This part locks a parcel robot's removable tray to its two lifting arms. The tray's plate already sits under hooks on the arms; this part hangs under the plate's edge and is drawn against the arms. Datum: the arms' upright faces, y = 0, and the plate's underside, z = 0; y positive toward the arms, in mm.

- Arms: 8 thick, at x = ±48, each with an M4 thread in its face at z = -4. A step in each arm lies 8.5 below the plate.
- Plate: four countersunk M4 holes at x = ±38 and ±58, y = -6. It ends at y = -15.
- Load: the overhanging parcel tries to lift the part off the arms with 350 N in all; tipped, the tray pulls away from them with about 55 N.
- A hand key reaches it only from the side away from the arms, also with the robot dead.

A plain bar does this, so I saw it from 12 x 8 mm aluminium flat, 132 mm long, and drill it in a jig. It needs no milling.

The 8 mm height leaves 0.5 mm over the arms' steps, so the plate rests on its seats and not on this bar. It also gives the plate's four M4 screws a full 8 mm of thread. The 12 mm width puts those threads in the bar's middle.

Two 4.5 mm holes run across at x = ±48 for the screws into the arms. They pass between the threaded holes with 5.75 mm of metal on each side. Their heads face outward, where the key comes from.

The lifting force is held by friction. Two M4 screws at about 4 kN each and a friction of 0.15 hold 1.2 kN, against 350 N.

The part in CadQuery (millimetres):

```python
"""Carrier rail. The origin is the bar's middle, which lies at y = -6, z = -4 from the brief's datum; LEVER_SEAT and RAIL_Y count from the robot's centre line."""

import cadquery as cq

SIDES = (1, -1)  # left and right, or front and rear
CLEAR = {3: 3.4, 4: 4.5, 5: 5.5, 6: 6.6}  # ISO 273 medium
LEVER_X, LEVER_T, LEVER_SEAT = 44, 8, (-118, -86)
RAIL_L, RAIL_W, RAIL_H = 132, 12, 8
RAIL_Y = LEVER_SEAT[0] - RAIL_W / 2
LEVERS = [end * (LEVER_X + LEVER_T / 2) for end in SIDES]
CARRIER_SCREWS = [(x + side * 10, RAIL_Y) for x in LEVERS for side in SIDES]


rail = (
    cq.Workplane("XY")
    .box(RAIL_L, RAIL_W, RAIL_H)
    .faces(">Z")
    .workplane(origin=(0, 0, 0))
    .pushPoints([(x, 0) for x, _ in CARRIER_SCREWS])
    .hole(2 * 2)  # M4
    .faces(">Y")
    .workplane(origin=(0, 0, 0))
    .pushPoints([(x, 0) for x in LEVERS])
    .hole(CLEAR[4])
)

result = rail
```
